Please design the small shelf that holds a turning wire latch above a stowed table. We need one.

Datum: the face of the upright board, at the shelf's middle and lower side. The board has a glued housing there, 4.7 mm deep, 3.2 mm high and 103.6 mm long, with ends rounded at 1.6 mm. A 3 mm facing covers the board; its notch for the shelf is 124.4 mm wide and 3 mm high.

The latch turns in a bush that stands 31 mm out and 26.5 mm toward the near side. The bush is 4.0 mm in diameter with a 6 mm flange on top, and 3 mm long below the flange. A 19 mm wide binder clip grips the front edge, its middle 10 mm toward the near side and its jaws 16 mm deep. Expect a 5 N knock downward at the front. The air is dry.

Housing, notch and bush all suit a 3 mm plate, so the shelf is one flat piece of solid card, cut by laser. Folding a flange for the glue would crack card this thick; a tenon in the housing does that work.

The tenon is 4.5 mm deep and 100 mm long, short of the housing's rounded ends. A 5 N knock at the front edge gives 5 x 37 / (100 x 3²/6) = 1.2 MPa at its root, which card bears.

The shelf reaches 37 mm out, which leaves 6 mm of card in front of the bush's centre. It is 124 mm wide where it passes the facing and tapers to 76 mm at the front, still ample for the clip. The bush's hole is 4.2 mm, which leaves a thin glue line.

The part in build123d (millimetres):

```python
"""Ledge. Its origin is on the plank's face, under its middle."""

from build123d import *

CARD = 3
TENON = 4.5
TRAY_Y = 10
TRAY_W = 295
LEDGE_Y, LEDGE_ROOT, LEDGE_FRONT, LEDGE_D, LEDGE_TENON_L = 184, 124, 76, 37, 100  # a plate of its own, as solid card takes no fold
LATCH_OUT, LATCH_Y = 31, TRAY_Y + TRAY_W / 2
EYE_HOLE = 4.2

with BuildPart() as ledge:
    with BuildSketch():
        Polygon((0, 0), (0, LEDGE_ROOT / 2), (-CARD, LEDGE_ROOT / 2), (-LEDGE_D, LEDGE_FRONT / 2), (-LEDGE_D, 0), align=None)
        mirror(about=Plane.XZ)
        Rectangle(TENON, LEDGE_TENON_L, align=(Align.MIN, Align.CENTER))
        with Locations((-LATCH_OUT, LATCH_Y - LEDGE_Y)):
            Circle(EYE_HOLE / 2, mode=Mode.SUBTRACT)
    extrude(amount=CARD)

result = ledge.part
```
